Each wheel of a field robot is carried by a leg that slopes 41° below level from a cross pivot on the frame to a steering box. Measured from the pivot's axis along the leg, a strut's lugs stand on the upper side at 197 mm, and the box's face, itself sloping 35° to level towards the leg, is met at 318 mm. The pivot shaft is 34.8 mm in diameter and crosses the leg at right angles; it is hollow, with a 20 mm bore and a 20 mm window along the leg. A 10 mm cable loom must enter at the pivot, through that bore and window, and run inside to the box. A ribbed rubber plug closes the leg's upper end. At the strut the leg bends with up to 720 Nm in its own plane and 420 Nm sideways. It works in mud and rain; 200 are made a year.

A closed round section suits a leg that is bent in two planes and twisted as well, and it gives the loom a covered way. I choose 50 × 3 mm tube in S355. Its modulus is 4.9 cm³. If both moments simply bend it, √(720² + 420²) = 834 Nm gives 170 MPa, under half of 355. The 44 mm bore leaves the loom free.

The lower end is sawn 14° off square, which lets it sit flat on the sloping box face for an all-round weld. A 35 mm hole is drilled across for the pivot shaft, which is welded in both walls and so makes good the metal cut away. The tube runs on 35 mm behind the pivot's axis, leaving 17.5 mm of metal past the hole for that weld.

Two saw cuts and one cross hole make the part, without a bend or a fixture of its own.

The model, in OpenSCAD:

```openscad
// Leg tube.

$fn = 96;

STEER_X = 893;
PIVOT_X = 560;
PIVOT_Z = 885;
LEG_ANGLE = 41;
LEG_D = 50;
LEG_WALL = 3;
LEG_TAIL = 35;
PIVOT_D = 35;
BOX_Z = 572;
BOX_IN = -128;
BOX_KNEE = 80;
BOX_SLOPE = 35;

LEG_L = ((PIVOT_Z - BOX_Z - BOX_KNEE) * cos(BOX_SLOPE)
    + (STEER_X + BOX_IN - PIVOT_X) * sin(BOX_SLOPE)) / sin(LEG_ANGLE + BOX_SLOPE);
eps = 1;

module round_section(diameter, wall) {
    difference() {
        circle(d = diameter);
        circle(d = diameter - 2 * wall);
    }
}

// A length of round tube along x. A bevel leans its far cut toward z.
module saw(diameter, wall, x0, x1, bevel = 0) {
    h = diameter / 2 + eps;
    lean = h * tan(bevel);
    intersection() {
        translate([x0 - 50, 0, 0])
            rotate([90, 0, 90])
                linear_extrude(x1 - x0 + 100)
                    round_section(diameter, wall);
        rotate([90, 0, 0])
            linear_extrude(2 * h, center = true)
                polygon([[x0, -h], [x1 - lean, -h], [x1 + lean, h], [x0, h]]);
    }
}

difference() {
    saw(LEG_D, LEG_WALL, -LEG_TAIL, LEG_L, bevel = 90 - LEG_ANGLE - BOX_SLOPE);
    rotate([90, 0, 0])
        cylinder(d = PIVOT_D, h = LEG_D + 2 * eps, center = true);
}
```
